- First gear of a toy robot's wheel drive, on the motor.
- Motor shaft: 2 mm, steel, knurled, 9.5 mm long. It turns at 9,000 rpm. The motor's bearing nose round it is 6 mm across and stands 1.6 mm off the motor's face.
- It drives a nylon gear of 30 teeth, module 0.5, 20° pressure angle, profile shifted inward by 0.3 module, 1.5 mm wide. The axes are 10 mm apart and the ratio is 3:1.
- The driven gear's near face lies 1.8 mm from the motor's face, and either part may sit a few tenths off.
- Torque: 2.3 mN·m at the motor's current limit, in both directions.
- Greased, closed case. It must run quietly.
- 200,000 a year.

A 3:1 ratio on 30 teeth leaves 10, well under the 17 at which standard teeth stop being undercut. Shifting the profile outward by 0.3 module makes the roots thicker. The driven gear is shifted inward by as much, so the axes stay 10 mm apart.

The load is tiny: 2.3 mN·m at 2.5 mm radius is 0.9 N. Brass would carry it too, but acetal runs more quietly on nylon and comes out of the mould with its teeth finished.

The bore is 1.96 mm, so it presses on the shaft by 0.04 mm and the knurl bites. From bore to tooth root there is still 1 mm of plastic to hold that press. A small countersink at the motor end starts it straight. The teeth are 2.5 mm long for a 1.5 mm wide partner. Set level with the gear's near face, the pinion still covers the gear if that sits up to 1 mm further from the motor. It then clears the motor's nose by only 0.2 mm, and any nearer it may rub. So press it on to a gauge that leaves 0.2 to 0.5 mm over the nose; at 0.5 mm it still meets 1.2 mm of the gear's width.

The part in FreeCAD (millimetres):

```python
"""Pinion."""

import math
import FreeCAD as App
import Part
from FreeCAD import Vector


def polar(r, degrees):
    return Vector(r * math.cos(math.radians(degrees)), r * math.sin(math.radians(degrees)), 0)


LEAD_IN = 0.3
MODULE, SHIFT, BACKLASH = 0.5, 0.3, 0.1
PINION = 10
PINION_LENGTH = 2.5


def lead_in(d):
    """The countersink at the mouth of a bore along z."""
    return Part.makeCone(d / 2 + LEAD_IN + 1, d / 2 - 0.2, LEAD_IN + 1.2, Vector(0, 0, -1))


def teeth(count):
    """The face of an involute gear with a tooth on +x."""
    pitch, pressure = MODULE * count / 2, math.radians(20)
    base, root, tip = pitch * math.cos(pressure), pitch - MODULE * (1.25 - SHIFT), pitch + MODULE * (min(SHIFT, 0.1) + 1)

    def involute(a):
        return math.tan(a) - a

    def half(r):
        return math.degrees((math.pi / 2 + 2 * SHIFT * math.tan(pressure)) / count - BACKLASH / 4 / pitch
                            + involute(pressure) - involute(math.acos(min(base / r, 1))))

    radii, edges = (root, (root + tip) / 2, tip), []
    for k in range(count):
        a = 360 * k / count
        rise = [polar(r, a - half(r)) for r in radii]
        fall = [polar(r, a + half(r)) for r in radii[::-1]]
        edges += [Part.Arc(*rise).toShape(),
                  Part.makeLine(rise[2], fall[0]),
                  Part.Arc(*fall).toShape(),
                  Part.makeLine(fall[2], polar(root, a + 360 / count - half(root)))]
    return Part.Face(Part.Wire(edges))


bore = 1.96

gear = teeth(PINION).extrude(Vector(0, 0, PINION_LENGTH))
gear = gear.cut(Part.makeCylinder(bore / 2, 6, Vector(0, 0, -1)))
gear = gear.cut(lead_in(bore))

result = gear
Part.show(result)
```
